Under a punching tool sits a drawer that catches plastic slugs. It needs something to slide on. Dimensions are from the tool's centre, y to the rear.

- It lies on an aluminium base plate that reaches y ±90, between two walls 102 mm apart.
- The base's top is 16 mm above the deck. In front of it stands an adjuster block 20 mm high, and the drawer must slide out over that.
- The drawer is 99 mm wide, 136 mm long and 62 mm high. The ceiling is 69 mm above the base.
- Pushed home, the drawer must stop with its rear wall at y 68.
- The base has two M6 threads at x ±30, y 73.
- Load: 2 kg of slugs and a 50 N shove by hand, a few times a shift.
- 60 a year.

The height leaves a narrow choice. The runner must lift the drawer more than 4 mm to clear the adjuster block, yet stay under 7 mm so that the drawer fits below the ceiling. A 5 mm plate gives 1 mm over the block and 2 mm under the ceiling.

It is S235, laser-cut, tumbled and zinc plated: a flat piece with two holes, needing no machining.

The plate is 99 mm wide, as the drawer is, and has 1.5 mm to each wall. It runs from y -68, level with the closed drawer's front, to y 84.

The two M6 screws sit at the rear, behind the drawer. Their 10 mm heads reach forward to y 68, exactly where the drawer has to stop, so they serve as its end stop and no separate one is needed. Nothing stands up in the drawer's path.

CAD program (CadQuery, mm):

```python
"""Drawer runner. Lifts the drawer over the adjuster block."""

import cadquery as cq

CLEAR = {3: 3.4, 4: 4.5, 5: 5.5, 6: 6.6, 8: 9, 10: 11}
CAP_HEAD = {3: 5.5, 4: 7, 5: 8.5, 6: 10, 8: 13, 10: 16}  # ISO 4762


def pair(x, y=0, z=0):
    return [(-x, y, z), (x, y, z)]


DRAWER_W = 99
DRAWER_D = 136
RUNNER_T = 5
RUNNER_SCREWS = pair(30, (DRAWER_D + CAP_HEAD[6]) / 2)  # their heads stop the drawer

result = (
    cq.Workplane("XY")
    .center(0, 8)
    .rect(DRAWER_W, DRAWER_D + 16)
    .extrude(RUNNER_T)
    .edges("|Z")
    .fillet(3)
    .faces(">Z")
    .workplane(origin=(0, 0, 0))
    .pushPoints(RUNNER_SCREWS)
    .hole(CLEAR[6])
)
```
